Job: first wheel of the train that carries a model Moon round its Earth. It drives an 18-tooth pinion (module 0.7, 20 degrees, no profile shift, 14 mm outside) at 37.53 mm centres. That pinion drives a last one of 7 leaves, which must turn 12.57 times for each turn of this wheel.

The wheel is riveted on a collet: 6.03 mm knurled seat, 1.5 mm long, 10 mm shoulder, lip 7 mm after riveting. A fixed column, 3.65 mm in radius, stands 46.55 mm from the wheel's axis. A slipping clutch further on limits the torque here to 28 N mm. The wheel is seen from above, between open plates. Make it for 100 models a year, one in each.

The middle pinion does not affect the ratio, so the count is 12.57 × 7 = 88 teeth.

Standard centres for 88 and 18 teeth would be 0.7 × 106 / 2 = 37.10 mm, which is 0.43 mm too short. The pinion is standard, so this wheel takes the difference with a profile shift of 0.6 module, or 0.42 mm. Its outside becomes 63.6 mm, well clear of the column.

At a pitch radius of 30.8 mm the tooth load is only 28 / 30.8 = 0.9 N. That allows a light wheel: 1.5 mm brass C260 with five arms, 3 mm wide, and a rim 2.3 mm deep under the teeth. The hub is 14 mm across, more than the collet's shoulder.

It is laser-cut with the arms, reamed to 6 mm and hobbed flat. A shift needs no special cutter, only a different depth setting of the module 0.7 hob.

The model, in FreeCAD:

```python
"""Moon wheel."""

import FreeCAD as App
import Part
from FreeCAD import Vector
from math import acos, cos, pi, radians, sin, tan

MODULE, PRESSURE, BACKLASH = 0.7, 20, 0.04
MOON_TEETH = 88
MOON_SHIFT = 0.6
TOPPING = 0.2  # off the diameter of the laser-cut wheel blanks, so that their tips clear the roots
MOON_WHEEL_D = MODULE * (MOON_TEETH + 2 * MOON_SHIFT + 2) - TOPPING
WHEEL_T = 1.5
WHEEL_BORE = 6
MOON_ARMS = (5, 3, 14, 56)


def teeth(count, outside, shift=0):
    """Involute gear outline with a tooth on +x."""
    pitch_r = MODULE * count / 2
    base_r, root_r = pitch_r * cos(radians(PRESSURE)), pitch_r - MODULE * (1.25 - shift)
    thick = MODULE * (pi / 2 + 2 * shift * tan(radians(PRESSURE))) - BACKLASH
    tip = outside / 2
    middle = (root_r + tip) / 2

    def involute(r):
        angle = acos(base_r / r)
        return tan(angle) - angle

    def polar(r, angle):
        return Vector(r * cos(angle), r * sin(angle), 0)

    def flank(r, side, n):
        half_angle = thick / 2 / pitch_r + involute(pitch_r) - involute(r)
        return polar(r, 2 * pi * n / count + side * half_angle)

    outline = []
    for n in range(count):
        outline += [
            Part.Arc(flank(root_r, -1, n), flank(middle, -1, n), flank(tip, -1, n)),
            Part.Arc(flank(tip, -1, n), polar(tip, 2 * pi * n / count), flank(tip, 1, n)),
            Part.Arc(flank(tip, 1, n), flank(middle, 1, n), flank(root_r, 1, n)),
            Part.Arc(
                flank(root_r, 1, n),
                polar(root_r, 2 * pi * (n + 0.5) / count),
                flank(root_r, -1, (n + 1) % count),
            ),
        ]
    return Part.Wire([arc.toShape() for arc in outline])


def windows(arms, width, hub_d, rim_d):
    """The openings between the arms of a wheel."""
    spoke = Part.makeBox(
        (rim_d - hub_d) / 2 + 2, width, WHEEL_T, Vector(hub_d / 2 - 1, -width / 2, 0)
    )
    spokes = [spoke.rotated(Vector(0, 0, 0), Vector(0, 0, 1), 360 * i / arms) for i in range(arms)]
    ring = Part.makeCylinder(rim_d / 2, WHEEL_T).cut(Part.makeCylinder(hub_d / 2, WHEEL_T))
    return [
        window.makeFillet(0.8, [e for e in window.Edges if e.BoundBox.ZLength > WHEEL_T / 2])
        for window in ring.cut(spokes).Solids
    ]


wheel = Part.Face(teeth(MOON_TEETH, MOON_WHEEL_D, MOON_SHIFT)).extrude(Vector(0, 0, WHEEL_T))
wheel = wheel.cut(Part.makeCylinder(WHEEL_BORE / 2, WHEEL_T))
wheel = wheel.cut(windows(*MOON_ARMS))

result = wheel
Part.show(result)
```
